One tub a year shelters a field robot's computer from rain and dust, and its floor closes the battery hatch. From the middle of the floor (X across, Y rearward), four 20 mm rubber feet at (±70, ±75) hold it 1 mm above the deck, over a foam ring 110 x 176 mm centred at Y 3. It carries a 170 mm square computer with a rear port opening of 158.75 x 44.45 mm, a disc of 70 x 100 x 9.5 mm whose M3 screws may enter by 3 mm, a 44 x 100 mm converter 15 mm high and a 60 x 60 x 10 mm fan, 20 W in all. Two M16 sockets and an M12 button face rearward. A screwed, sealed lid begins at a height of 128 mm, under elastic cords. Cord posts leave 209 mm of width; 129 mm are free behind the middle, and 102.5 mm ahead (145 mm from 50 mm up).

Bosses, hoods and guides all round a single piece call for printing, so the tub is sintered in PA12, dyed black, with 2 mm walls. It is 204 mm square, which leaves 2.5 mm to the posts on each side.

The computer nearly fills the plan, so it stands on bosses 40 mm high, with disc and converter beneath it. Through a boss 13 mm high an M3 x 16 screw would enter the disc by 3 mm, which leaves nothing to spare: with a screw 0.35 mm over its length and a sintered boss 0.3 mm low it would enter by 3.65 mm. The disc's bosses are therefore 13.7 mm high; the screw enters by 2.3 mm, and by 2.95 mm at worst.

For a rise of 10 K, 20 W needs about 6 m³ of air an hour. The fan blows in at the front through a filter mat under a rain hood, and the air leaves at the rear through six slots under a second hood. The pilot holes for the fan's two 3.5 mm tapping screws are 2.8 mm wide. At 2.4 mm they would be narrower than the screws' core of about 2.6 mm, and the screws would jam or split the plastic.

Five ribs stiffen the floor against the foam ring. Water that gets in passes under them to four drains at X ±74, outside the ring, and runs out clear of the battery. Round the rim a lip stands inside the lid's seal.

CAD program (CadQuery, mm):

```python
"""Case. The tub. The fan blows in through a filter under the front hood, and the air leaves under the rear one."""

import cadquery as cq

CLEAR = {2: 2.2, 3: 3.4, 3.5: 4, 4: 4.5, 5: 5.5}  # clearance holes
ISO10642_HEAD = 2.24  # times the thread
PLASTIC_PILOT = {2.9: 2.3, 3.5: 2.8}  # for screws that cut their own thread
WALL = 2  # of the printed boxes
SEAL_GAP = 1.4
PANEL_THREAD = 12
CASE_W, CASE_H, CASE_BELLY_R, CASE_TOP_R, CASE_END_R = 204, 147, 22, 8, 7
CASE_L = 204
LID_H = 19
LID_SCREW_AT = 92
LID_PLAY = 0.5
LIP_W, LIP_H, LID_SEAL_W = 1.5, 4, WALL + LID_PLAY  # the lip stands inside the gasket
TUB_H = CASE_H - LID_H
INSERT_D, INSERT_L, BOSS_D = 4, 6, 9
RIB_YS, RIB_TOP, DRAIN_D, DRAINS = (-85, -44, 0, 44, 88), 10, 4, [(x, y) for x in (-74, 74) for y in (-22, 22)]  # the drains lie outside the hatch's gasket
COMPUTER_Y = 8
COMPUTER_Z = 40
COMPUTER_HOLES = ((-78.7, 74.8), (78.8, 52), (-78.7, -80.1), (78.8, -80.1))
PORT_W = 158.75
PORT_H = 44.45
PORT_Z = 60
PORT_FROM_HOLE = 7.5
PORT_X = COMPUTER_HOLES[0][0] + PORT_FROM_HOLE + PORT_W / 2
PORT_SCREWS = [(x, y) for x in (-50, 50) for y in (-31, 31)]
DISC_X, DISC_HOLES = 36, [(x, y) for x in (-30.85, 30.85) for y in (-38.3, 38.3)]  # 2.5 inch drive
DISC_SCREW_L = 16
DISC_SCREW_REACH = 2.3  # a screw enters a 2.5 inch drive by 3 at most; the tolerances of screw and boss can add 0.65
DISC_Z = DISC_SCREW_L - DISC_SCREW_REACH
CONVERTER_X, CONVERTER_Z, CONVERTER_HOLES = -42, 12, [(x, y) for x in (-18, 18) for y in (-46, 46)]
FAN_W, FAN_T, FAN_PITCH, FAN_Z, FAN_DUCT, FAN_PLAY, FAN_GUIDE = 60, 10, 50, 89, 7, 0.3, 15  # in the front wall
FILTER_W, FILTER_H, FILTER_T, INLET_DEPTH = 64, 62, 5, 19
VENT_W, VENT_L, VENT_PITCH, VENT_Z, OUTLET_Z, OUTLET_H, OUTLET_DEPTH = 3, 44, 5, 14.5, 8, 13, 7
SOCKET_X = 55
SOCKET_Z = 108
SOCKET_THREAD = 16


def circles(workplane, d, points):
    return workplane.pushPoints(points).circle(d / 2)


def band(workplane, line, width, height):
    """A strip of that width along a rounded rectangle (x, y, corner radius)."""
    x, y, r = line
    outer, inner = [
        workplane.rect(x + w, y + w).extrude(height).edges("|Z").fillet(r + w / 2)
        for w in (width, -width)
    ]
    return outer.cut(inner)


UP = (True, True, False)


def level(z):
    return cq.Workplane("XY", origin=(0, 0, z))


def case_body(inset):
    return (
        cq.Workplane("XY", origin=(0, 0, CASE_H / 2))
        .box(CASE_W - 2 * inset, CASE_L - 2 * inset, CASE_H - 2 * inset)
        .edges("|Y").edges("<Z").fillet(CASE_BELLY_R - inset)
        .edges("|Y").edges(">Z").fillet(CASE_TOP_R - inset)
        .faces("<Y or >Y").edges().fillet(CASE_END_R - inset)
    )


LID_SCREWS = [(x * LID_SCREW_AT, y * LID_SCREW_AT) for x in (-1, 1) for y in (-1, 1)]
FAN_HOLES = [(x * FAN_PITCH / 2, y * FAN_PITCH / 2) for x in (-1, 1) for y in (-1, 1)]
FAN_SCREWS = [(x, y) for x, y in FAN_HOLES if y < 0]  # a driver reaches these through the ports' aperture
COMPUTER_SCREWS = [(x, y + COMPUTER_Y) for x, y in COMPUTER_HOLES]
CASE_INSERTS = [(x, y, COMPUTER_Z) for x, y in COMPUTER_SCREWS] + [(x + CONVERTER_X, y, CONVERTER_Z) for x, y in CONVERTER_HOLES] + [(x, y, TUB_H) for x, y in LID_SCREWS]
DISC_SCREWS = [(x + DISC_X, y) for x, y in DISC_HOLES]


def rim_line(inset):
    return CASE_W - 2 * inset, CASE_L - 2 * inset, CASE_END_R - inset


def rain_hood(width, height, depth):
    """Stands on Z = 0, with its mouth at Y = 0; the sizes are those inside."""
    return (
        cq.Workplane("XY")
        .box(width + 2 * WALL, height + WALL, depth + WALL, centered=(True, False, False))
        .edges(">Z and >Y").fillet(2 * WALL)
        .cut(cq.Workplane("XY").box(width, height, depth, centered=(True, False, False)))
    )


def corner_blocks(z, height):
    pitch = 2 * LID_SCREW_AT + 3
    return level(z).rarray(pitch, pitch, 2, 2).rect(15, 15).extrude(height).edges("|Z").fillet(4.5)


def forward(x, y, z):
    """Z points ahead, Y up."""
    return cq.Workplane("XZ", origin=(x, y, z))


def rearward(x, y, z):
    return cq.Workplane(cq.Plane(origin=(x, y, z), xDir=(-1, 0, 0), normal=(0, 1, 0)))


rim, half = TUB_H - SEAL_GAP, CASE_L / 2
inlet, ports = forward(0, -half, FAN_Z), rearward(PORT_X, half, PORT_Z)

case = (
    case_body(0)
    .cut(case_body(WALL))
    .cut(level(rim).box(2 * CASE_W, 2 * CASE_L, CASE_H, centered=UP))
    .union(corner_blocks(rim, -12))
    .union(circles(level(rim), BOSS_D, LID_SCREWS).extrude(SEAL_GAP))
    .union(band(level(rim), rim_line(LID_SEAL_W), 2 * LIP_W, -3))
    .union(band(level(rim), rim_line(LID_SEAL_W + LIP_W / 2), LIP_W, SEAL_GAP + LIP_H))
)
# they bear the floor over the hatch's gasket
ribs = cq.Workplane("XY").pushPoints([(0, y) for y in RIB_YS]).box(CASE_W, WALL, RIB_TOP, centered=UP)
case = case.union(ribs).intersect(case_body(0))
# water passes under the ribs to the drains
case = case.cut(level(WALL).box(2 * DRAIN_D, 2 * (RIB_YS[-1] + WALL), 3, centered=UP))
case = case.cut(circles(level(0), DRAIN_D, DRAINS).extrude(WALL))
for top, points in ((COMPUTER_Z, COMPUTER_SCREWS), (CONVERTER_Z, [(x + CONVERTER_X, y) for x, y in CONVERTER_HOLES]), (DISC_Z, DISC_SCREWS)):
    case = case.union(circles(level(top), BOSS_D, points).extrude(WALL - 0.5 - top))
case = case.cut(
    cq.Workplane("XY")
    .pushPoints(CASE_INSERTS)
    .cylinder(INSERT_L + 2, INSERT_D / 2, direct=cq.Vector(0, 0, -1), centered=UP)
)
underside = cq.Workplane(cq.Plane(origin=(0, 0, 0), xDir=(1, 0, 0), normal=(0, 0, -1)))
case = (
    case.copyWorkplane(underside)
    .pushPoints([(x, -y) for x, y in DISC_SCREWS])
    .cskHole(CLEAR[3], 3 * ISO10642_HEAD, 90, depth=DISC_Z)
)

# Inlet
case = (
    case
    .union(inlet.workplane(offset=-WALL).rect(FAN_W, FAN_W).extrude(-FAN_DUCT).edges("|Y").fillet(4))
    .cut(circles(inlet, FAN_W - 3, [(0, 0)]).extrude(-WALL - FAN_DUCT))
    .cut(circles(inlet.workplane(offset=-WALL - FAN_DUCT), PLASTIC_PILOT[3.5], FAN_SCREWS).extrude(FAN_DUCT + 0.5))
)
side, back = FAN_W / 2 + FAN_PLAY, -WALL - FAN_DUCT - FAN_T - FAN_PLAY
# the fan slides down between two guides, which hold its upper corners
guide = (
    cq.Workplane(cq.Plane(origin=(0, -half, FAN_Z + FAN_W / 2), xDir=(1, 0, 0), normal=(0, 0, -1)))
    .polyline([(side, -WALL), (side, back), (side - 2 * WALL, back), (side - 2 * WALL, back - WALL), (side + WALL, back - WALL), (side + WALL, -WALL)])
    .close()
    .extrude(FAN_GUIDE)
)
case = case.union(guide).union(guide.mirror("YZ"))
inlet_hood = rain_hood(FILTER_W, FILTER_H + 6, INLET_DEPTH)
case = case.union(inlet_hood.val().moved(forward(0, -half, FAN_Z - FILTER_H / 2 - 6).plane.location))
# the mat slides up behind these ribs and sits on the ledge; for washing it is pulled down over it
filter_ribs = (
    inlet.workplane(offset=FILTER_T)
    .pushPoints([(-(FILTER_W - 3) / 2, 0), ((FILTER_W - 3) / 2, 0)])
    .box(3, FILTER_H, WALL, centered=UP)
)
ledge = forward(0, -half, FAN_Z - FILTER_H / 2 - WALL / 2).box(FILTER_W / 2, WALL, 1.5, centered=UP)
case = case.union(filter_ribs).union(ledge)

# Outlet
case = case.cut(
    rearward(0, half, VENT_Z)
    .rarray(VENT_L + 4, VENT_PITCH, 3, 2)
    .slot2D(VENT_L, VENT_W)
    .extrude(-WALL)
)
outlet_hood = rain_hood(3 * (VENT_L + 4), OUTLET_H, OUTLET_DEPTH)
case = case.union(outlet_hood.val().moved(rearward(0, half, OUTLET_Z).plane.location))

# Ports, sockets and power button
case = (
    case
    .cut(ports.rect(PORT_W, PORT_H).extrude(-WALL))
    .union(circles(ports.workplane(offset=SEAL_GAP), BOSS_D, PORT_SCREWS).extrude(-INSERT_L - 3))
    .cut(circles(ports.workplane(offset=SEAL_GAP), INSERT_D, PORT_SCREWS).extrude(-INSERT_L - 2))
)
for d, xs in ((SOCKET_THREAD, (-SOCKET_X, SOCKET_X)), (PANEL_THREAD, (0,))):
    case = case.cut(circles(rearward(0, half, SOCKET_Z), d + 0.5, [(x, 0) for x in xs]).extrude(-WALL))

result = case
```
